- Front half of a suction fan's impeller, 60 across, turning at 27,000 rpm, clockwise seen from the intake. It closes the blade channels and has to keep air from leaking back to the intake, with about 2.6 kPa across it.
- Heights are from the top of the fixed lid that the fan stands on.
- Lid: two collars round the intake, at radii 12.8 to 14.1 and 16.1 to 17.4, both 3.4 high.
- Blades: nine, backward curved, 1.2 thick, moulded in PA6-GF30 on the other half. The middle line of each is an arc from radius 16.25 through radius 22.5, 29° behind its start, to radius 28.7, 52° behind. Their lower edges run from 5.3 at the inner end to 8.0 at the outer one, and the two halves are joined for good.
- The shaft may float by a few tenths of a millimetre.
- Up to 40 °C, damp; 50,000 a year.

A rubbing seal wouldn't last at this speed, so the leak is throttled by a labyrinth. Two rings, 1.3 thick, hang from the shroud: one between the lid's collars and one outside them. The gaps are 0.35 wide, and rings and collars overlap by 2.6, so air has to turn several times on its way back. Some still gets through; closer gaps would risk a touch. Endways there is 0.8 mm on both sides, more than the shaft's float.

The rest is a shallow cone about 1.5 thick, which follows the blades from eye to rim. Nine curved grooves, 0.5 deep near the eye and 0.7 at the rim, take the blades' edges. They set the angle between the halves and hold the parts for ultrasonic welding, which is why it is the same PA6-GF30 as the blades. That also carries the 10 MPa or so of rim stress at 85 m/s.

Flat edges on flat floors would have nothing to melt first, so a pointed ridge 0.5 high runs along the floor of each groove; a lower one may not bond in this part-crystalline nylon. In grooves only as wide as the blades, nine blades at once might jam, so there is 0.05 of play on each side, which also takes some of the melt. It can leave the shroud 0.05 off centre: the labyrinth's gaps then keep 0.3, and balancing after the weld evens out the weight.

The ridge needs depth. With the blades' edges where the brief has them, the grooves would be 0.5 deep at most, and the blades would stand on the ridges with nothing to set the angle. The grooves therefore reach 0.2 deeper, which leaves at least 0.9 of the cone under them. The designer of the other half is asked to bring the blades' lower edges down by the same 0.2, to 5.1 at the inner end and 7.8 at the outer one, before either mould is cut. Before welding, the blades' outer ends then still stand 0.2 deep in the grooves, which sets the angle.

It is moulded flat: rings draw one way and grooves the other, with the parting at rim and eye.

The model, in CadQuery:

```python
"""Impeller shroud. z points from the lid to the blades; z = 0 lies 39 below the lid's top."""

import math
import cadquery as cq

WALL = 2
SPLIT_Z = 37  # underside of the lid
LID_TOP_Z = SPLIT_Z + WALL
EYE_D, EYE_COLLAR_Z = 25.6, 42.4
MAZE_T, MAZE_GAP, MAZE_END = 1.3, 0.35, 0.8  # two collars of the lid and two rings of the shroud run in each other
IMPELLER_D = 60
BLADES = 9
BLADE_T = 1.2
BACK_Z = 51.5
SHROUD_EYE_Z, SHROUD_RIM_Z, SHROUD_T = 44.5, 47.5, 1.5
SHROUD_EYE_D, SHROUD_FOOT_Z = EYE_D + 2 * (MAZE_T + MAZE_GAP), LID_TOP_Z + MAZE_END
WELD_DEEP, WELD_PLAY, WELD_RIDGE = 0.6, 0.05, 0.5  # the blades' edges lie so far under eye and rim; play on each side of them; height of the ridge that melts first


def tan(degrees):
    return math.tan(math.radians(degrees))


def turned(*points):
    """A solid of revolution about z through (radius, height) points."""
    return cq.Workplane("XZ").polyline(points).close().revolve(360, (0, 0, 0), (0, 1, 0))


def maze_ring(k, root, tip):
    """Ring k of the labyrinth round the fan's eye, counted from the inside"""
    r0, taper = EYE_D / 2 + k * (MAZE_T + MAZE_GAP), abs(tip - root) * tan(0.6) / 2
    return turned((r0 - taper, root), (r0 + MAZE_T + taper, root), (r0 + MAZE_T - taper, tip), (r0 + taper, tip))


def blade_line(height):
    """Middle line of a blade, at this height for each radius"""
    polar = lambda r, a: cq.Vector(r * math.cos(math.radians(a)), r * math.sin(math.radians(a)), height(r))
    r0, r1 = SHROUD_EYE_D / 2 + 1.8, IMPELLER_D / 2 - 1.3
    return cq.Edge.makeThreePointArc(polar(r0, 0), polar((r0 + r1) / 2, -29), polar(r1, -52))


def blade(play=0):
    """Backward-curved blade; its lower edge lies in a groove of the shroud, which has play on each side"""
    top, bottom = BACK_Z + 0.5, SHROUD_EYE_Z - 1
    line = cq.Wire.assembleEdges([blade_line(lambda r: top)])
    body = (
        cq.Workplane("XY", origin=(0, 0, top))
        .newObject(line.offset2D(BLADE_T / 2 + 0.08 + play))
        .toPending()
        .extrude(bottom - top, taper=0.6)
    )
    return body.cut(
        turned(
            (0, SHROUD_FOOT_Z),
            (IMPELLER_D / 2, SHROUD_FOOT_Z),
            (IMPELLER_D / 2, SHROUD_RIM_Z - WELD_DEEP),
            (SHROUD_EYE_D / 2, SHROUD_EYE_Z - WELD_DEEP),
            (0, SHROUD_EYE_Z - WELD_DEEP),
        )
    )


def weld_ridge():
    """Pointed ridge along the floor of a groove, for the ultrasonic weld"""
    slope = (SHROUD_RIM_Z - SHROUD_EYE_Z) / (IMPELLER_D / 2 - SHROUD_EYE_D / 2)
    crest = blade_line(lambda r: SHROUD_EYE_Z - WELD_DEEP + (r - SHROUD_EYE_D / 2) * slope + WELD_RIDGE)
    deep = WELD_RIDGE + 0.2  # rooted under the floor
    start, along = crest.positionAt(0), crest.tangentAt(0)
    return (
        cq.Workplane(cq.Plane(origin=start, xDir=cq.Vector(0, 0, 1).cross(along), normal=along))
        .polyline([(0, 0), (-deep * tan(30), -deep), (deep * tan(30), -deep)])
        .close()
        .sweep(cq.Workplane(obj=crest))
    )


eye, rim, under = SHROUD_EYE_D / 2, IMPELLER_D / 2, EYE_COLLAR_Z + MAZE_END
shroud = (
    turned(
        (eye + 0.1, under),
        (eye + 2 * MAZE_T, under),
        (rim - 0.03, SHROUD_RIM_Z - SHROUD_T),
        (rim, SHROUD_RIM_Z),
        (rim - 0.5, SHROUD_RIM_Z),
        (eye + 0.6, SHROUD_EYE_Z),
        (eye + 0.1, SHROUD_EYE_Z),
    )
    .union(maze_ring(1, SHROUD_EYE_Z, SHROUD_FOOT_Z))
    .union(maze_ring(3, SHROUD_EYE_Z, SHROUD_FOOT_Z))
)

groove, ridge = blade(WELD_PLAY), weld_ridge()
for i in range(BLADES):
    turn = (0, 0, 0), (0, 0, 1), i * 360 / BLADES
    shroud = shroud.cut(groove.rotate(*turn)).union(ridge.rotate(*turn))

result = shroud
```
